A pool robot has two fixed axles, and belts pull them toward each other. On each side one part must hold both axle ends at their distance and pass the drive's reaction to the plastic frame. We need 20,000 a year.

Measured from mid-length and from the floor, in mm:
- Axles: 10 across, at ±175, height 52, with flat ends tapped M5. Each must shift 2 either way along the robot to tension the belts.
- Frame pylons at ±105: 4.2 mm screws at heights 58 and 80, and between them, centred at 69, an upright key 2.6 x 10, standing 1.8 proud.
- Pull: up to 230 N forward on the rear axle and 100 N rearward on the front one.
- A cover's ribs bear on the outer face.
- Constantly wet with chlorinated water.

The load lies in one plane and never lets go, so I choose flat 316 sheet, which does not creep and stands the water. One stroke of a compound die pierces and blanks it.

Between the pylons the plate is a strap 22 mm high, centred on the axle line, so what the axles pull on each other is plain compression, at most 230 / (22 x 2) = 5 MPa. Buckling decides the thickness. Taken as hinged at the pylons, 210 mm apart, 2 mm sheet holds about 630 N; 1 mm would hold an eighth of that, 79 N, which is less than the pull.

The axle slots are 5.3 mm wide with 4 mm of travel. At each pylon the plate rises to take two 4.6 mm screw holes and a 3.4 x 10.4 mm slot for the key. The outline is the same to left and right, so one part serves both sides.

The model, in FreeCAD:

```python
"""Side plate. X runs along the robot from mid-length, and Y upward from the floor."""

import math

import FreeCAD as App
import Part
from FreeCAD import Vector

CLEAR = 4.6
AXLE_Y, BRUSH_R = 175, 52
AXLE_Z = BRUSH_R
AXLE_THREAD = (5, 0.8)
PYLON_Y = 105
PYLON_SCREWS_Z = (58, 80)
PYLON_WEB = (2.6, 36)
PYLON_KEY = 10
PLATE_T = 2
PLATE_NOSE = 11
PLATE_WAIST = 11
PLATE_EDGE = 8
BELT_TAKE_UP = 2
PYLON_Z = sum(PYLON_SCREWS_Z) / 2
SIDES = (1, -1)


def rounded(corners):
    """A face in the XY plane from its corners, each with its radius."""
    points = [Vector(x, y, 0) for x, y, r in corners]
    arcs = []
    for i, (x, y, r) in enumerate(corners):
        corner = points[i]
        before = (points[i - 1] - corner).normalize()
        after = (points[(i + 1) % len(points)] - corner).normalize()
        half_angle = before.getAngle(after) / 2
        setback = r / math.tan(half_angle)
        middle = (before + after).normalize() * (r / math.sin(half_angle) - r)
        arcs.append((corner + before * setback, corner + middle, corner + after * setback))
    edges = []
    for i, arc in enumerate(arcs):
        edges.append(Part.LineSegment(arcs[i - 1][2], arc[0]).toShape())
        edges.append(Part.Arc(*arc).toShape())
    return Part.Face(Part.Wire(edges))


def slot(width, a, b):
    """A slot's face in the XY plane from its width and the centres of its ends."""
    a, b = Vector(*a), Vector(*b)
    along = (b - a).normalize() * (width / 2)
    across = Vector(-along.y, along.x, 0)
    return Part.Face(Part.Wire([
        Part.LineSegment(a - across, b - across).toShape(),
        Part.Arc(b - across, b + along, b + across).toShape(),
        Part.LineSegment(b + across, a + across).toShape(),
        Part.Arc(a + across, a - along, a - across).toShape(),
    ]))


def plate_screws():
    return [(side, way * PYLON_Y, z) for side in SIDES for way in (1, -1) for z in PYLON_SCREWS_Z]


def plate_outline():
    """Corners of the side plate, each with its radius."""
    nose, (low, high) = AXLE_Y + BELT_TAKE_UP + PLATE_NOSE, PYLON_SCREWS_Z
    half = [(nose, AXLE_Z - PLATE_NOSE, 10), (nose, AXLE_Z + PLATE_NOSE, 10), (PYLON_Y + PLATE_EDGE, high + PLATE_EDGE, 10),
            (PYLON_Y - PLATE_EDGE, high + PLATE_EDGE, 6), (PYLON_Y - 4 * PLATE_EDGE, AXLE_Z + PLATE_WAIST, 10)]
    return half + [(-y, z, r) for y, z, r in half[::-1]]


def plate_slots():
    """Width and the two centres of each slot: for the axles' screws, then for the pylons' keys."""
    key_w = PYLON_WEB[0] + 0.8
    reach = (PYLON_KEY + 0.4 - key_w) / 2
    return [slot for way in (1, -1) for slot in ((AXLE_THREAD[0] + 0.3, *((way * AXLE_Y + end * BELT_TAKE_UP, AXLE_Z) for end in (-1, 1))),
                                                 (key_w, *((way * PYLON_Y, PYLON_Z + end * reach) for end in (-1, 1))))]


plate = rounded(plate_outline()).extrude(Vector(0, 0, PLATE_T))
cutters = [slot(width, a, b).extrude(Vector(0, 0, PLATE_T)) for width, a, b in plate_slots()]
cutters += [Part.makeCylinder(CLEAR / 2, PLATE_T, Vector(y, z, 0)) for side, y, z in plate_screws() if side == 1]
for cutter in cutters:
    plate = plate.cut(cutter)

result = plate
Part.show(result)
```
